Four transformer windings are wound on this part, which then slides on to the core's middle leg and insulates them from it. Positions are from the leg's centre.

- Core: the leg is 57 mm thick and 114 mm wide, with a 0.5 mm shim on each end of its width. The window is 85.5 mm long, and the outer legs' faces are 57 mm either side of centre.
- Coil: papers 80 mm wide, save the first, directly on this part, which is 78.4 mm; built up 21.2 mm all round, plus 15% for bulge.
- Tails: sleeved wires leave both ends of the coil beyond both ends of the leg's width, 62 to 80 mm out. They lie 10 and 22 mm above centre, and each needs 10 mm of height.
- Leads are taped to the end faces 69 and 79 mm out, 44 mm below centre.
- Case walls are 91 mm out.
- Withstand 2.5 kV to the core for one minute, in insulation class 180, then varnish and hot-cured resin.
- Make 3,000 a year.

Winding, insulating and lead routing all fall to one moulding. PPS with 40% glass keeps its shape at 180 °C and is stiff enough to wind on.

- **Bore:** 115 × 57.6 mm takes the leg and its shims. Flared mouths lead the stack in. The 85 mm length leaves 0.5 mm in the window.
- **Wall:** the tube is nominally 2.2 mm thick and about 1.5 mm at its thinnest, after draft. There 2.5 kV makes 1.7 kV/mm, which is modest for PPS.
- **Cheeks:** 80.2 mm apart at the parting line, they guide the 80 mm papers. With bulge the coil reaches 168 × 111 mm, so the cheeks are 170 × 113 mm. That still clears each outer leg by 0.5 mm.
- **Slots:** four open slots let the tails out through the cheeks. They start 60.5 mm from centre, outside the core's stack.
- **Moulding:** two halves open across the tube, so the cheeks' inner faces have 1° of draft. Two slides form the bore, with 0.5° from its middle, and the slots.

The model, in FreeCAD:

```python
"""Bobbin."""

from math import radians, sqrt, tan

import FreeCAD as App
import Part
from FreeCAD import Vector

TONGUE = 57
STACK = 114
SHIM_T = 0.5
BORE_X, BORE_Y = STACK + 2 * SHIM_T, TONGUE + 0.6  # EI bobbin; the stack scatters more than the stamped tongue
BOBBIN_WALL, BOBBIN_L, BOBBIN_R, DRAFT = 2.2, 85, 3, 0.5
TUBE_X, TUBE_Y = BORE_X + 2 * BOBBIN_WALL, BORE_Y + 2 * BOBBIN_WALL
CHEEK_X, CHEEK_Y, CHEEK_T, CHEEK_R, CHEEK_DRAFT = 170, 113, 2.4, 20, 1
ROOT_R, BORE_R = 0.8, 0.5
TAIL_YS, TAIL_GAP = (10, 22), 10  # where the inner and the outer windings' tails come out, above the coil's axis
MOUTH_L, MOUTH_ANGLE = 1.6, 40  # lead-in of the bore


def drafted(x, y, r):
    """Half a rounded block, as long as the bobbin, whose short sides have draft from the parting line."""
    inset = y / 2 * tan(radians(DRAFT))
    z = -BOBBIN_L / 2
    points = [Vector(x / 2, 0, z), Vector(x / 2 - inset, y / 2, z), Vector(inset - x / 2, y / 2, z), Vector(-x / 2, 0, z)]
    block = Part.Face(Part.makePolygon(points + points[:1])).extrude(Vector(0, 0, BOBBIN_L))
    corners = [e for e in block.Edges if e.CenterOfMass.y > 1 and e.BoundBox.ZLength > 1]
    return block.makeFillet(r, corners)


def bore_section(z, grow):
    """The bore's rounded rectangle at height z, offset outwards by grow."""
    x, y, r = BORE_X / 2 + grow, BORE_Y / 2 + grow, BORE_R + grow
    k = r * (1 - sqrt(0.5))  # from the sharp corner to the middle of the arc, along x and y
    return Part.Wire([
        Part.LineSegment(Vector(r - x, -y, z), Vector(x - r, -y, z)).toShape(),
        Part.Arc(Vector(x - r, -y, z), Vector(x - k, k - y, z), Vector(x, r - y, z)).toShape(),
        Part.LineSegment(Vector(x, r - y, z), Vector(x, y - r, z)).toShape(),
        Part.Arc(Vector(x, y - r, z), Vector(x - k, y - k, z), Vector(x - r, y, z)).toShape(),
        Part.LineSegment(Vector(x - r, y, z), Vector(r - x, y, z)).toShape(),
        Part.Arc(Vector(r - x, y, z), Vector(k - x, y - k, z), Vector(-x, y - r, z)).toShape(),
        Part.LineSegment(Vector(-x, y - r, z), Vector(-x, r - y, z)).toShape(),
        Part.Arc(Vector(-x, r - y, z), Vector(k - x, k - y, z), Vector(r - x, -y, z)).toShape(),
    ])


def bobbin_bore():
    draft, mouth = tan(radians(DRAFT)), tan(radians(MOUTH_ANGLE))
    end = BOBBIN_L / 2
    meet = (end - MOUTH_L) * mouth / (mouth - draft)  # where the lead-in runs out of the drafted bore
    sections = [(-end, MOUTH_L * mouth), (-meet, meet * draft), (0, 0), (meet, meet * draft), (end, MOUTH_L * mouth)]
    return Part.makeLoft([bore_section(z, grow) for z, grow in sections], True, True)


def lead_slots():
    reach = (CHEEK_X - TUBE_X) / 2 - ROOT_R
    width = TAIL_YS[1] - TAIL_YS[0] + TAIL_GAP
    y = (sum(TAIL_YS) - width) / 2
    return Part.makeCompound([
        Part.makeBox(reach, width, CHEEK_T, Vector(x, y, z))
        for x in (-CHEEK_X / 2, CHEEK_X / 2 - reach)
        for z in (-BOBBIN_L / 2, BOBBIN_L / 2 - CHEEK_T)
    ])


# one half, up to the parting line
cheeks = drafted(CHEEK_X, CHEEK_Y, CHEEK_R)

# winding space
x = -CHEEK_X / 2 - 1
z_root = BOBBIN_L / 2 - CHEEK_T
z_rim = z_root + CHEEK_Y / 2 * tan(radians(CHEEK_DRAFT))
winding = Part.Face(Part.makePolygon([
    Vector(x, 0, -z_root),
    Vector(x, CHEEK_Y / 2, -z_rim),
    Vector(x, CHEEK_Y / 2, z_rim),
    Vector(x, 0, z_root),
    Vector(x, 0, -z_root),
])).extrude(Vector(CHEEK_X + 2, 0, 0))

half = cheeks.cut(winding).fuse(drafted(TUBE_X, TUBE_Y, BOBBIN_R)).removeSplitter()
roots = [
    e for e in half.Edges
    if abs(e.CenterOfMass.x) < TUBE_X / 2 + 1
    and 1 < e.CenterOfMass.y < TUBE_Y / 2 + 1
    and 1 < abs(e.CenterOfMass.z) < BOBBIN_L / 2 - 1
]
half = half.makeFillet(ROOT_R, roots)

bobbin = half.fuse(half.mirror(Vector(0, 0, 0), Vector(0, 1, 0))).removeSplitter()
bobbin = bobbin.cut(bobbin_bore())
bobbin = bobbin.cut(lead_slots())

result = bobbin
Part.show(result)
```
